Some hairdressers like to lay the little finger on a support behind the ring of their shears, and others take it off. Design that support.

- It mounts on a flat about 4.2 mm wide on the back of the ring. There is a tapped hole there, M2.5 × 0.35, through a wall 2.8 mm thick. A finger lies on the far side, so nothing may come through.
- A 3 × 0.7 mm O-ring goes round its root, against the flat, to add friction. It should be squeezed by about a fifth.
- It must go in and come out by hand, without tools, and seat firmly.
- The little finger may press sideways with 20 N, near the end.
- Comfortable on bare skin for a full day; wet hair and disinfectant.
- 3,000 a year.

The peg is 14.5 mm long, with a waist of 2.9 mm that flares to 6 mm at a domed end, so the finger settles in the curve and does not slip off.

A collar 3 mm across and 0.55 mm long seats steel on steel on the flat. It alone sets the room for the 0.7 mm O-ring, which is squeezed by 0.15 mm, or 21 %. The collar's length is therefore held to ±0.03 mm.

The stem is 2.7 mm long and ends 0.1 mm inside the wall. Below the collar it is relieved to 2 mm, so the thread cannot bind before the collar seats. That neck is the weakest place: 20 N × 13.8 mm / 0.785 mm³ ≈ 350 MPa. Soft austenitic stainless would bend, so I use 420 at 34 HRC.

Every surface is round, so the piece is turned complete from bar and then polished.

The model, in CadQuery:

```python
"""Finger rest."""

import math

import cadquery as cq

STEM_THREAD = 2.5
STEM_NECK_D, STEM_NECK_L, STEM_L = 2, 0.9, 2.7  # screwed home, it ends inside the ring's wall
COLLAR_D = 3
COLLAR_L = 0.55
REST_L, REST_DOME, REST_END_D = 14.5, 0.7, 6
REST_ROOT_D, REST_WAIST_D, REST_WAIST_Z = 3.9, 2.9, 4.2


def stem():
    """The threaded stem of the rest, below the collar, which seats on the ring's flat at z = 0."""
    neck, thread = STEM_NECK_D / 2, STEM_THREAD / 2
    return [(0, -STEM_L), (neck, -STEM_L), (thread, thread - neck - STEM_L), (thread, -STEM_NECK_L), (neck, -STEM_NECK_L), (neck, 0)]


def arc_middle(start, end, tangent):
    """The middle of the arc that leaves start along the unit vector tangent and ends at end."""
    dx, dy = end[0] - start[0], end[1] - start[1]
    chord = math.hypot(dx, dy)
    k = chord / (2 * (chord + dx * tangent[0] + dy * tangent[1]))
    return (start[0] + k * (dx + chord * tangent[0]), start[1] + k * (dy + chord * tangent[1]))


root = (REST_ROOT_D / 2, COLLAR_L)
waist = (REST_WAIST_D / 2, REST_WAIST_Z)
flare = (REST_END_D / 2, REST_L - REST_DOME)
top = (0, REST_L)

result = (
    cq.Workplane("XZ")
    .polyline([*stem(), (COLLAR_D / 2, 0), (COLLAR_D / 2, COLLAR_L), root])
    .threePointArc(arc_middle(waist, root, (0, -1)), waist)
    .threePointArc(arc_middle(waist, flare, (0, 1)), flare)
    .threePointArc(arc_middle(top, flare, (1, 0)), top)
    .close()
    .revolve(360, (0, 0, 0), (0, 1, 0))
)
```
